A thermal camera on a rescue craft needs a weatherproof cover over a floor plate 40 × 110 mm with 7 mm corners, in full sun and spray, 2 a year. From the plate's upper face: an upright lip, 2.6 mm high, stands 2.6 mm inside the edge; a block 34.8 mm wide and 30.6 mm high holds the camera and takes an M2.5 screw from each side at 16.6 mm, 10 mm behind the front; a lens hood 21.5 mm across, with a 25 mm flange inside and its shoulder made for a 2.4 mm wall, comes through the front at 15.1 mm. At the rear an M12 panel socket with a flat at 11 mm sits at 13.6 mm, and two M2.5 screws enter lugs of the plate at 4 mm, 9.8 mm either side; bumps bring 8.5 N.

Every joint is a possible leak, so roof and four walls are one piece and only the bottom is open. The hood asks for 2.4 mm of wall, and I keep that all round. The shell is 34.6 mm high, which leaves 1.6 mm over the camera's block.

The rim has a rebate, 1 mm high, behind a 1.2 mm outer land. With the plate's lip it forms a closed channel that holds a bead of sealant all the way round.

The front hole is 21.9 mm, 0.2 mm clear a side, with a countersunk edge that takes a ring of sealant round the hood. The socket's hole is D-shaped, so the socket cannot turn as its nut is tightened. Four 2.9 mm holes pass the screws, and each head is capped with sealant afterwards.

ASA stands sunlight. The shell prints with its roof on the bed, so the walls rise straight and the broad roof needs no support.

CAD program (CadQuery, mm):

```python
"""Box shell, as it sits on the floor plate: the plate's upper face is at z = 27.4 (SEAM_Z), and the front faces -Y."""

import cadquery as cq

SLIP = 0.2  # a side, round anything that drops into a printed pocket
M25_CLEAR = 2.9
DECK_Z = 25
BOX_W, BOX_L, BOX_H, BOX_R, BOX_WALL, BOX_FLOOR_T = 40, 110, 37, 7, 2.4, 2.4
BOX_FRONT, SEAM_Z, BOX_TOP = -BOX_L / 2, DECK_Z + BOX_FLOOR_T, DECK_Z + BOX_H
SEAM_LAND = 1.2
SEAM_BEAD_H = 1
LENS_Z = 42.5
HOOD_D = 21.5
HOOD_RING = 23.4
CARRIER_Y = -45
SIDE_SCREW_Z = 44
REAR_SCREW_X = 9.8
REAR_SCREW_Z = SEAM_Z + 4
SOCKET_Z = 41
SOCKET_THREAD = 12
SOCKET_FLAT = 11


def socket_hole():
    """The D of an M12 panel socket."""
    flat_y = SOCKET_FLAT - SOCKET_THREAD / 2 + SLIP
    return (
        cq.Sketch()
        .circle(SOCKET_THREAD / 2 + SLIP)
        .push([(0, flat_y + SOCKET_THREAD / 2)])
        .rect(SOCKET_THREAD, SOCKET_THREAD, mode="s")
        .reset()
    )


def box_plan(inset=0):
    return (
        cq.Sketch()
        .rect(BOX_W - 2 * inset, BOX_L - 2 * inset)
        .vertices()
        .fillet(BOX_R - inset)
        .reset()
    )


seam = cq.Workplane("XY", origin=(0, 0, SEAM_Z))
front = cq.Workplane("XZ", origin=(0, BOX_FRONT, LENS_Z))
rear = cq.Workplane("XZ", origin=(0, BOX_L / 2, 0))

shell = (
    seam.placeSketch(box_plan())
    .extrude(BOX_TOP - SEAM_Z)
    .faces(">Z")
    .edges()
    .chamfer(0.5)
    .faces("<Z")
    .edges()
    .chamfer(0.3)
)
cavity = (
    cq.Workplane("XY", origin=(0, 0, SEAM_Z))
    .placeSketch(box_plan(BOX_WALL))
    .extrude(BOX_TOP - BOX_WALL - SEAM_Z)
)
bead_recess = (
    cq.Workplane("XY", origin=(0, 0, SEAM_Z))
    .placeSketch(box_plan(SEAM_LAND))
    .extrude(SEAM_BEAD_H)
)
shell = shell.cut(cavity).cut(bead_recess)

shell = (
    shell.copyWorkplane(front)
    .pushPoints([(0, 0)])
    .cskHole(HOOD_D + 2 * SLIP, HOOD_RING, 90, depth=BOX_WALL)
)
shell = (
    shell.copyWorkplane(cq.Workplane("YZ"))
    .pushPoints([(CARRIER_Y, SIDE_SCREW_Z)])
    .circle(M25_CLEAR / 2)
    .extrude(BOX_W, both=True, combine="cut")
)
shell = (
    shell.copyWorkplane(rear)
    .placeSketch(socket_hole().moved(cq.Location((0, SOCKET_Z, 0))))
    .extrude(BOX_WALL, combine="cut")
)
shell = (
    shell.copyWorkplane(rear)
    .pushPoints([(-REAR_SCREW_X, REAR_SCREW_Z), (REAR_SCREW_X, REAR_SCREW_Z)])
    .circle(M25_CLEAR / 2)
    .extrude(BOX_WALL, combine="cut")
)

result = shell
```
